The suction fan of a robot vacuum needs a wheel that moves about 5 litres of air a second at 14,000 rpm, with 0.006 N m from the motor. Heights are from the motor's seat. The knurled shaft is 2.3 mm across and ends at 12 mm, and the motor's screw heads reach 4.6 mm. The housing's wall comes as near as 30.2 mm to the axis. Its cover lies at 15.5 mm, with a 30 mm inlet. Seen from the inlet, the wheel turns clockwise. A flat ring 58 mm across and 1.7 mm thick at most will be welded over the blades, centred by a lip about 55.5 mm inside. Fine dust gets past the filter. We build 50,000 fans a year.

Speed sets the material's load: the rim of a 58 mm wheel moves at 42.5 m/s, and density × speed² gives about 2.5 MPa, which acetal carries easily. It is moulded in one piece with its hub, open toward the inlet; the ring closes it afterwards.

Nine backward-curved vanes, 6.8 mm high, stand on a 1.3 mm disc. They lean 1.5° a side to leave the mould, from 1.5 mm thick at the root to about 1.1 mm at the top. They end within the ring's lip, so the lip centres it for welding. Flat on flat, an ultrasonic weld in acetal can't be trusted to hold, so a pointed ridge runs along the middle of each top, 0.5 mm high and 0.6 mm wide at its foot, and melts into the joint. It starts just outside the 30 mm inlet, where the ring covers it. The air can push on the ring with 4.2 N at most (air's density × speed² is 2.2 kPa), which is only 0.04 MPa over the ridges' feet. The lip is 0.8 mm deep, so it still reaches 0.3 mm down round the vanes while the ring stands on the ridges. Their melt can leave the ring up to 0.14 mm above the tops (0.15 mm² spread over 1.1 mm), so with the ring on, at least 0.36 mm is left to the cover, and the disc clears the screw heads by 0.6 mm.

The hub's bore is 2.22 mm, a press fit on the knurl. It is blind and stops on the shaft's end, which sets the wheel's height without a gauge.

The model, in FreeCAD:

```python
"""Impeller. Backward-curved vanes on a disc."""

import FreeCAD as App
import Part
from FreeCAD import Vector
from math import cos, degrees, radians, sin, tan

RIB_DRAFT = 0.6
LAND = 2.8
RIB_ROUND = 0.6
MOTOR_365 = dict(d=27.7, body=32.6, boss=10, shaft=2.3, reach=12, screws=16)
IMPELLER_D = 58
FAN_EYE = 30
VANES = 9
IMPELLER_Z = (5.2, 6.5, 13.3)
RIDGE = (0.6, 0.5)  # width and height of the ridge on each vane that melts in the weld
UP = Vector(0, 0, 1)


def polar(radius, angle):
    return Vector(radius * cos(radians(angle)), radius * sin(radians(angle)), 0)


def lean(height, draft=RIB_DRAFT):
    return abs(height) * tan(radians(draft))


def post(d, z0, z1):
    """A round post, d across at z0 and narrowing toward z1."""
    high = abs(z1 - z0)
    return Part.makeCone(d / 2, d / 2 - lean(high), high, Vector(0, 0, z0), Vector(0, 0, z1 - z0))


def seat(d, mouth, floor, lead=0.3, land=LAND):
    """A hole for a pin or bush: d across over a straight land at its floor, drafted from there to a lead-in at its mouth."""
    way, deep = 1 if floor > mouth else -1, abs(floor - mouth) - lead
    r = d / 2 + lean(max(deep - land, 0))
    straight = [(d / 2, floor - way * land)] if land < deep else []
    return turned((0, mouth), (r + lead, mouth), (r, mouth + way * lead), *straight, (d / 2, floor), (0, floor))


def polygon(*corners):
    return Part.Face(Part.makePolygon([*corners, corners[0]]))


def turned(*corners):
    """The solid that an outline of (radius, z) sweeps about z."""
    return polygon(*[Vector(r, 0, z) for r, z in corners]).revolve(Vector(0, 0, 0), UP, 360)


def section(point, inner, outer):
    """The upright, drafted section of a vane at a point of its spine; inner and outer count in half widths."""
    out = (point - centre).normalize()
    foot, tip = 1.5 / 2, 1.5 / 2 - lean(top - face, 1.5)
    corners = ((inner * foot, face), (outer * foot, face), (outer * tip, top), (inner * tip, top))
    return polygon(*[point + out * side + Vector(0, 0, z) for side, z in corners])


r, (back, face, top) = IMPELLER_D / 2, IMPELLER_Z
spine = Part.Arc(polar(FAN_EYE / 2 - 1, 0), polar(21.5, 26), polar(r - 2, 44)).toShape()
centre, sweep = spine.Curve.Center, degrees(spine.Length / spine.Curve.Radius)
first, last = spine.valueAt(spine.FirstParameter), spine.valueAt(spine.LastParameter)

# the curved vane and its two round ends
blade = section(first, -1, 1).revolve(centre, UP, sweep)
ends = [section(first, -1, 0).revolve(first, UP, 180), section(last, 0, 1).revolve(last, UP, 180)]

wide, high = RIDGE
start = spine.valueAt(spine.getParameterByLength(0.1 * spine.Length))  # the first tenth lies in the inlet, where no ring covers it
half = (start - centre).normalize() * (wide / 2)
ridge = polygon(start + half, start - half, start + Vector(0, 0, high)).revolve(centre, UP, 0.9 * sweep)
ridge.translate(Vector(0, 0, top))
vane = blade.multiFuse([*ends, ridge]).removeSplitter()

hub = post(6.5, face, MOTOR_365["reach"] + 1.3)
vanes = [vane.rotated(Vector(0, 0, 0), UP, i * 360 / VANES) for i in range(VANES)]
impeller = post(IMPELLER_D, face, back).multiFuse([hub, *vanes]).removeSplitter()

# the feet of the hub and the vanes, without the rim of the disc
feet = [e for e in impeller.Edges if abs(e.CenterOfMass.z - face) < 0.01 and e.BoundBox.XLength < IMPELLER_D - 1]
impeller = impeller.makeFillet(RIB_ROUND, feet)
impeller = impeller.cut(seat(MOTOR_365["shaft"] - 0.08, back, MOTOR_365["reach"], 0.2, land=5))  # it stops on the shaft's end

result = impeller
Part.show(result)
```
